This part hangs under the turret of a palletizing robot and ends its turn if the controller fails. It strikes the upright finger of a slider on the base.

All heights are measured down from the machined face under the turret.
- Turret: ductile iron, with a blind socket 55 mm H7 and 70 deep in a 100 mm boss.
- Finger: 40 mm thick and 62 wide. Its top is 4 mm down, and its root fillet begins 41 mm down.
- At contact the centres of pin and finger must be 50 mm apart, from either side.
- Side force: up to 200 kN, in a rare crash. It must not bend or fall out.
- Open to dust and splashes. Number needed: 200 a year.

A plain round pin meets the finger alike from both sides and is simply turned. Contact at 50 mm between centres, with a 40 mm finger, makes the working end 60 mm across.

It reaches 38 mm down. That overlaps the finger by 34 mm and stays 3 mm clear of its root fillet. The force then acts about 21 mm below the turret's face. The weakest section is the 55 mm shank at that face: 200,000 × 21 / (π × 55³ / 32) = 257 MPa. That calls for a quenched and tempered steel, so it is 42CrMo4.

The shank is 69 mm long with 0.09 mm of interference. Its length holds the side load in the iron, and the press fit keeps the pin up without a screw. The step from 55 to 60 mm seats on the boss, and 1 mm stays free at the bottom, so the depth is set by the shoulder. The outer corners have 1 mm chamfers.

The part in build123d (millimetres):

```python
"""Stop pin."""

from build123d import *

TIGHT = 0.09


def stepped(outside, inside=(), edge=0.5):
    """The profile of a turned piece from its steps (diameter, from, to), in rising z, with the outer corners chamfered."""
    points = [(d / 2, z) for d, z0, z1 in outside for z in (z0, z1)]
    bottom, top = points[0][1], points[-1][1]
    bore = [(d / 2, z) for d, z0, z1 in (inside or [(0, bottom, top)]) for z in (z0, z1)]
    points += bore[::-1]
    profile = []
    for before, corner, after in zip(points[-1:] + points, points, points[1:] + points[:1]):
        a, b = Vector(*corner) - Vector(*before), Vector(*after) - Vector(*corner)
        size = min(edge, a.length / 2.5, b.length / 2.5)
        if size and corner[0] and a.cross(b).Z > 0:
            profile += [tuple(Vector(*corner) - a.normalized() * size)[:2], tuple(Vector(*corner) + b.normalized() * size)[:2]]
        else:
            profile.append(corner)
    return profile


STOP_PIN_D = 60
STOP_PIN_DROP = 38
STOP_SOCKET = (55, 70)
STOP_PIN = stepped([(STOP_PIN_D, -STOP_PIN_DROP, 0), (STOP_SOCKET[0] + TIGHT, 0, STOP_SOCKET[1] - 1)], edge=1)
profile = STOP_PIN
arc = 360

with BuildPart() as solid:
    with BuildSketch(Plane.XZ):
        Polygon(*profile, align=None)
    revolve(axis=Axis.Z, revolution_arc=arc)

result = solid.part
```
